To fold a drone's arm, the user pulls a spring-loaded bar back with a finger on each end. This is the finger grip; there are two per arm and 12,000 a year.
- The bar's end is 3.9 mm in diameter, with a 0.3 mm chamfer that leaves a flat face of 3.3 mm, tapped M2.5 to a depth of 4.7 mm. It stands 0.2 mm proud of a side plate, over a slot 4 mm high.
- The pull is up to 15 N for both grips together, along the plate and square to the bar's axis.
- The grip slides in under a plate whose underside is 11 mm above the bar's axis.
- Thin gloves, rain and mud. It must be found at a glance, and nothing sharp may meet the finger.

A finger pulling sideways needs a hollow to sit in, so I turn a waisted knob, 9 mm in diameter and 9 mm long. A groove of 2 mm radius narrows it to 6.4 mm, between an 8 mm foot and the full-width head. At 4.5 mm radius it passes well under the plate above.

The foot rests on the bar's end and spans the 4 mm slot, with the bar's 0.2 mm of clearance beneath it. A 5.5 mm bore takes the head of an M2.5 cap screw down inside, away from the finger. The floor is 2.5 mm thick, so a 6 mm screw reaches 3.5 mm into the bar.

The bore leaves only 0.45 mm of wall at the waist. That is enough for 7.5 N, but it is the place a hard knock would find. The material is 6061-T6, anodised red so that it is seen.

The head's outer rim is chamfered, but with that alone the finger would still meet sharp corners at both edges of the groove and at the mouth of the bore. So I round these three edges to 0.3 mm radius.

CAD program (FreeCAD, mm):

```python
"""Lock knob."""

import math
import FreeCAD as App
import Part
from FreeCAD import Vector

M25 = 2.5
CLEAR = {M25: 2.7}
KNOB_D, KNOB_LONG, KNOB_FOOT_D, KNOB_WAIST, KNOB_BORE, KNOB_FLOOR = 9, 9, 8, (6.4, 2.9), 5.5, 2.5
KNOB_GROOVE_R, KNOB_EDGE_R, PIN_CHAMFER = 2, 0.3, 0.3  # the edge radius is for the finger

foot_d, (waist_d, waist_z), c = KNOB_FOOT_D, KNOB_WAIST, PIN_CHAMFER
groove = Vector(waist_d / 2 + KNOB_GROOVE_R, 0, waist_z)


def groove_edge(radius, side):
    """Rounding between the groove and the outside at radius; side is -1 below the waist, 1 above."""
    x = radius - KNOB_EDGE_R
    reach = KNOB_GROOVE_R + KNOB_EDGE_R
    center = Vector(x, 0, waist_z + side * math.sqrt(reach**2 - (groove.x - x)**2))
    outward = Vector(1, 0, 0)
    inward = (groove - center).normalize()
    middle = (outward + inward).normalize()
    return [center + d * KNOB_EDGE_R for d in (outward, middle, inward)]


# both edges of the groove
low_out, low_mid, low_in = groove_edge(foot_d / 2, -1)
high_out, high_mid, high_in = groove_edge(KNOB_D / 2, 1)

# mouth of the bore
mouth_top = Vector(KNOB_BORE / 2 + KNOB_EDGE_R, 0, KNOB_LONG)
mouth_low = Vector(KNOB_BORE / 2, 0, KNOB_LONG - KNOB_EDGE_R)
mouth_mid = Vector(mouth_top.x - KNOB_EDGE_R * math.sqrt(0.5), 0, mouth_low.z + KNOB_EDGE_R * math.sqrt(0.5))

start = Vector(CLEAR[M25] / 2, 0, 0)
foot = Part.makePolygon([start, Vector(foot_d / 2, 0, 0), low_out])
head = Part.makePolygon([high_out, Vector(KNOB_D / 2, 0, KNOB_LONG - c), Vector(KNOB_D / 2 - c, 0, KNOB_LONG), mouth_top])
bore = Part.makePolygon([mouth_low, Vector(KNOB_BORE / 2, 0, KNOB_FLOOR), Vector(CLEAR[M25] / 2, 0, KNOB_FLOOR), start])

section = Part.Wire([
    *foot.Edges,
    Part.Arc(low_out, low_mid, low_in).toShape(),
    Part.Arc(low_in, Vector(waist_d / 2, 0, waist_z), high_in).toShape(),
    Part.Arc(high_in, high_mid, high_out).toShape(),
    *head.Edges,
    Part.Arc(mouth_top, mouth_mid, mouth_low).toShape(),
    *bore.Edges,
])

result = Part.Face(section).revolve(Vector(0, 0, 0), Vector(0, 0, 1), 360)
Part.show(result)
```
